- Keeps two rows of 1.5 mm balls from creeping out at one end of a gripper finger's foot. The balls push only lightly.
- Datum: the middle of the foot's end, level with the ball centres.
- Finger: 8 mm wide, with a recess across the end, 4.2 mm high and 0.6 mm deep.
- Balls: centred 4.25 mm to each side of the datum, running half in the finger and half in a guide whose walls stand 4.5 mm out. The stopper moves along with the finger and must not touch the guide's tracks.
- Screw: M1.6 countersunk, 90 degrees, head 3 mm wide and 1 mm high, at the datum. Its thread in the finger has a mouth widened to 2.4 mm, which clears the end of the head's cone.
- Room: the opposite finger comes within 0.9 mm of the foot's end, and carries the same stopper and screw there.
- 40,000 a year; removable for changing balls.

At 40,000 a year a flat plate should come straight off a press, so it is blanked from 0.6 mm stainless 304 strip. That thickness fills the recess and ends flush with the foot.

The plate is 8 x 4 mm. In a recess 4.2 mm high it cannot turn, so one screw is enough.

A pointed ear on each side stops the balls. With its tip rounded to 0.3 mm it reaches about 0.7 mm past the finger: across the 0.5 mm gap and 0.2 mm into the guide's track. That takes it beyond the ball's centre, 0.25 mm out, while its taper stays clear of the track's flanks.

The countersink opens to 3.3 mm, so the 3 mm head sits partly sunk and stands only 0.15 mm proud. The other finger's screw head faces it and stands as far out, which leaves 0.6 mm of the 0.9 mm between them.

The part in OpenSCAD (millimetres):

```openscad
// Ball stopper. The origin is on the recess's floor, 0.6 mm in from the datum; Z points out of the foot.

$fn = 96;

finger_w = 8;
stopper_t = 0.6;
stopper_h = 4;
stopper_ear = 0.85;
stopper_r = 0.3;
stopper_hole = 2.5;
stopper_sink_d = 3.3;

eps = 0.01;

// A plate with a pointed ear at each side, which closes the ball track.
module stopper_outline() {
    x = finger_w / 2;
    y = stopper_h / 2;
    half = [[x, -y], [x, -stopper_ear], [x + stopper_ear, 0], [x, stopper_ear], [x, y]];
    polygon(concat(half, [for (p = half) -p]));
}

// Rounds the outer and the inner corners.
module rounded(r) {
    offset(r = r) offset(r = -2 * r) offset(delta = r) children();
}

// A through hole with a 90 degree countersink at the top.
module countersunk_hole() {
    sink_depth = (stopper_sink_d - stopper_hole) / 2;
    translate([0, 0, -eps])
        cylinder(d = stopper_hole, h = stopper_t + 2 * eps);
    translate([0, 0, stopper_t - sink_depth])
        cylinder(r1 = stopper_hole / 2, r2 = stopper_sink_d / 2 + eps, h = sink_depth + eps);
}

module stopper() {
    difference() {
        linear_extrude(height = stopper_t)
            rounded(stopper_r) stopper_outline();
        countersunk_hole();
    }
}

stopper();
```
